Two plastic gears, one on each side of a feeder's frame, drive the rollers that pull off cover film. They need a common fixed pin, and the pin must also set how deeply each gear's bevel teeth mesh.

All distances are from the frame's middle plane. The frame's boss reaches 2 mm out on each side and has a reamed 4.00 mm bore; on the far side it may be recessed 0.6 mm deep and 6 mm across. Each gear has a 4.00 mm bore, begins 2.15 mm out and must be stopped at 7.3 mm by a washer 0.2 mm thick and a clip 0.6 mm thick. The covers begin at 9.5 mm.

The gears turn at 75 rpm. In a film jam each pushes outward with about 7 N and sideways with up to 40 N, at most 5.5 mm from the boss. We build 20,000 feeders a year.

The bevel meshes depend on where the clips sit, so the pin needs a definite stop in the frame. A collar 5.5 mm across and 0.6 mm thick lands in the boss's recess, flush with its face. That places both clip grooves with their inner faces 7.5 mm from the middle: 7.3 mm for the gear plus the washer.

The seat is 4.02 mm, a press fit in the 4.00 mm bore. The journals are 3.94 mm, so the near one passes through the bore freely and the gears run with 0.06 mm of play. The pin is 18.6 mm long and ends 0.2 mm short of each cover.

At the boss, 40 N on 5.5 mm bends the journal to 220/6.0 = 37 MPa, which free-cutting 303 stainless carries easily. The pin is turned from 5.5 mm bar, so the collar keeps the bar's own diameter. The near journal, seat and collar are cut in one set-up, and the far journal in a second.

The part in OpenSCAD (millimetres):

```openscad
// Peel gear pin. Pressed through the web up to its collar, so that its grooves place both peel gears in their bevel meshes.

$fn = 96;

TIGHT = 0.02;  // the interference of a pressed pin
EDGE_BREAK = 0.2;

// An outline from its half on one side of the x axis.
function mirrored(corners) =
    concat(corners, [for (k = [len(corners) - 1 : -1 : 0]) [corners[k][0], -corners[k][1]]]);

CLIP_GROOVE = 0.65;
GEAR_BOSS = 2;
GEAR_OUT = 9.3;
PEEL_PIN_D = 4;
PEEL_JOURNAL = PEEL_PIN_D - 0.06;
PEEL_COLLAR_D = 5.5;
PEEL_COLLAR_T = 0.6;
THRUST_Y = 7.3;
THRUST_WASHER = [8, PEEL_PIN_D, 0.2];  // outside, bore, thickness
GEAR_GROOVE_D = 3.2;  // for DIN 6799 3.2
GEAR_CLIP_Y = THRUST_Y + THRUST_WASHER[2];

seat = (PEEL_PIN_D + TIGHT) / 2;
r = PEEL_JOURNAL / 2;
collar = PEEL_COLLAR_D / 2;
groove = GEAR_GROOVE_D / 2;
shoulder = GEAR_BOSS - PEEL_COLLAR_T;

journal = [
    [r, GEAR_BOSS],
    [r, GEAR_CLIP_Y],
    [groove, GEAR_CLIP_Y],
    [groove, GEAR_CLIP_Y + CLIP_GROOVE],
    [r, GEAR_CLIP_Y + CLIP_GROOVE],
    [r, GEAR_OUT - EDGE_BREAK],
    [r - EDGE_BREAK, GEAR_OUT],
    [0, GEAR_OUT]
];

module pin() {
    rotate_extrude()
        polygon(concat(
            [
                [seat, EDGE_BREAK - GEAR_BOSS],
                [seat, shoulder],
                [collar, shoulder],
                [collar, GEAR_BOSS]
            ],
            mirrored(journal)
        ));
}

pin();
```
